The screw cap on a drone's spray tank needs a seal.

- The cap has a flat inner face, 76 mm across inside its wall. The thread in that wall, 76 x 2 mm, ends 4 mm short of the face. The seal must stay in it when the cap is off, without glue.
- It closes against a bead on the filler neck, 0.7 mm wide, with an inside diameter of 68 mm.
- The cap is tightened by hand and opened at every refill, many times a day.
- The tank is vented, so the seal only has to stop 0.03 bar of sloshing liquid.
- Liquids: water, crop chemicals and the solvents in them, 5 to 40 °C.
- 3,000 a year.

Solvents in the spray rule the choice: FKM resists them better than general-purpose rubbers, and one small ring adds little to the tank's cost.

With a flat face on one side and a narrow bead on the other, a plain flat ring is enough. It is cut from 1.5 mm sheet with a steel-rule die, without a mould.

The outside is 76.2 mm, 0.2 mm over the cap's bore. That alone does not hold every ring: a steel-rule die cuts rubber to about ±0.4 mm, so the smallest, at 75.8 mm, lie loose. The cap's thread keeps them in: its crests are about 73.8 mm across, 2 mm less than the smallest ring, which is pushed in past them by hand. The inside is 66 mm, so the rubber reaches 1 mm past the bead's inner edge all round and still covers it if the cap sits slightly off centre.

Hand tight, the bead presses it from 1.5 to about 1.25 mm, a squeeze of 17%. The bead's small area makes that possible at low torque.

The model, in CadQuery:

```python
"""Filler seal."""

import cadquery as cq

FILLER_D = 76
FILLER_BORE = 68

CAP_SEAL = (1.5, 1.25)
FILLER_SEAL = (FILLER_D + 0.2, FILLER_BORE - 2)

seal = (
    cq.Workplane("XY")
    .circle(FILLER_SEAL[0] / 2)
    .circle(FILLER_SEAL[1] / 2)
    .extrude(CAP_SEAL[0])
)

result = seal
```
